A quadcopter's video camera, 19 mm wide and about 6 g, hangs between two of these upright plates, 800 a year, and the user tilts it from level to 40 degrees up and clamps it by an M2 screw through each plate. The plates stand between two decks held 30 mm apart by posts; each deck has a slot of 2.1 x 10.1 mm, the lower deck being 2.5 mm thick and the upper 2 mm, centred fore and aft on the tilt axis, which lies 12.85 mm above the lower deck. Some cameras have a second M2 screw 7.5 mm behind the first; the plates must not rattle in flight, and as students file them, carbon and glass fibre are barred.

With carbon and glass fibre barred, phenolic sheet on a cotton cloth base is light and stiff enough for a 6 g camera. At 2 mm it fits the 2.1 mm slots, and routing suits a flat profile. Sheet sold as 2 mm can be nearly 0.2 mm thicker, so where it measures over 2.05 mm the tabs are filed down to 2 mm, only on the face away from the camera, as the slots are placed for plates that lie against its sides.

The plate has no fasteners to the decks. A tab 10 mm long and 1.8 mm high at each end enters a slot and stays below the thinner deck's far face. The shoulders are 30.1 mm apart, 0.1 mm more than the posts allow, so the decks nip the plate when the screws are tightened and it can't rattle. Reliefs of 0.9 mm radius at the tabs' roots remove the corner that a round cutter would leave, so the shoulders seat flat.

The pivot hole is 2.2 mm. Behind it a curved slot of the same width, 7.5 mm from the pivot, covers 40 degrees for cameras with a second screw. The rear edge is hollowed to save mass.

CAD program (OpenSCAD, mm):

```openscad
// Camera plate. x runs aft from the pivot, y up from the bottom plate.

$fn = 96;

HEAD_H = 1.65;  // ISO 7380 M3 head: the craft stands on these
BOTTOM_T = 2.5;
ARM_T = 6;
MIDDLE_T = 2;
SHORT_POST = 22;
LONG_POST = SHORT_POST + MIDDLE_T + ARM_T;
BOTTOM_Z = HEAD_H;
ARM_Z = BOTTOM_Z + BOTTOM_T;
M2_CLEAR = 2.2;
PIVOT_Z = 17;
TILT_MOST = 40;
CHEEK_T = 2;
TAB_L = 10;
TAB_H = 1.8;
RELIEF_R = 0.9;  // at the tabs' roots and the slots' corners, so that they seat square
CHEEK_NIP = 0.1;  // the plates stand so much taller than the posts, and the top plate clamps them
// from the pivot
CHEEK_FRONT = -13.5;
CHEEK_BACK = 17;
TRIM_R = 7.5;

ARC_STEPS = 24;

function unit(v) = v / norm(v);

// The points that round corner p, between its neighbours a and b, to radius r.
function corner(a, p, b, r) =
    r == 0 ? [p] :
    let (
        u = unit(a - p),
        v = unit(b - p),
        half = acos(u * v) / 2,
        centre = p + unit(u + v) * r / sin(half),
        start = p + u * r / tan(half) - centre,
        from = atan2(start[1], start[0]),
        turn = sign(u[1] * v[0] - u[0] * v[1]) * (180 - 2 * half)
    )
    [for (i = [0:ARC_STEPS])
        let (angle = from + turn * i / ARC_STEPS)
        centre + r * [cos(angle), sin(angle)]];

// A polygon whose corners [x, y, radius] are rounded.
module rounded(corners) {
    n = len(corners);
    xy = [for (c = corners) [c[0], c[1]]];
    polygon([for (i = [0:n - 1])
        each corner(xy[(i + n - 1) % n], xy[i], xy[(i + 1) % n], corners[i][2])]);
}

// A slot along an arc about the origin.
module arc_slot(radius, from, to, width) {
    step = (to - from) / ARC_STEPS;
    for (i = [0:ARC_STEPS - 1])
        hull()
            for (j = [i, i + 1])
                rotate(from + j * step)
                    translate([radius, 0])
                        circle(d = width);
}

pivot = PIVOT_Z - ARM_Z;
tab = TAB_L / 2;
tall = LONG_POST;
foot = -CHEEK_NIP / 2;
low = [
    [CHEEK_FRONT + 2, foot, 1],
    [-tab, foot, 0],
    [-tab, -TAB_H, 0.3],
    [tab, -TAB_H, 0.3],
    [tab, foot, 0],
    [CHEEK_BACK, foot, 1]
];
high = [for (i = [len(low) - 1:-1:0]) [low[i][0], tall - low[i][1], low[i][2]]];

linear_extrude(height = CHEEK_T, center = true)
    difference() {
        rounded(concat(
            low, [[CHEEK_BACK - 4, tall / 2, 15]],
            high, [[CHEEK_FRONT - 1, tall / 2, 30]]
        ));
        for (side = [1, -1], y = [foot, tall - foot])
            translate([side * (tab + RELIEF_R), y])
                circle(RELIEF_R);
        translate([0, pivot]) {
            arc_slot(TRIM_R, -TILT_MOST, 0, M2_CLEAR);  // for cameras with a second screw
            circle(d = M2_CLEAR);
        }
    }
```
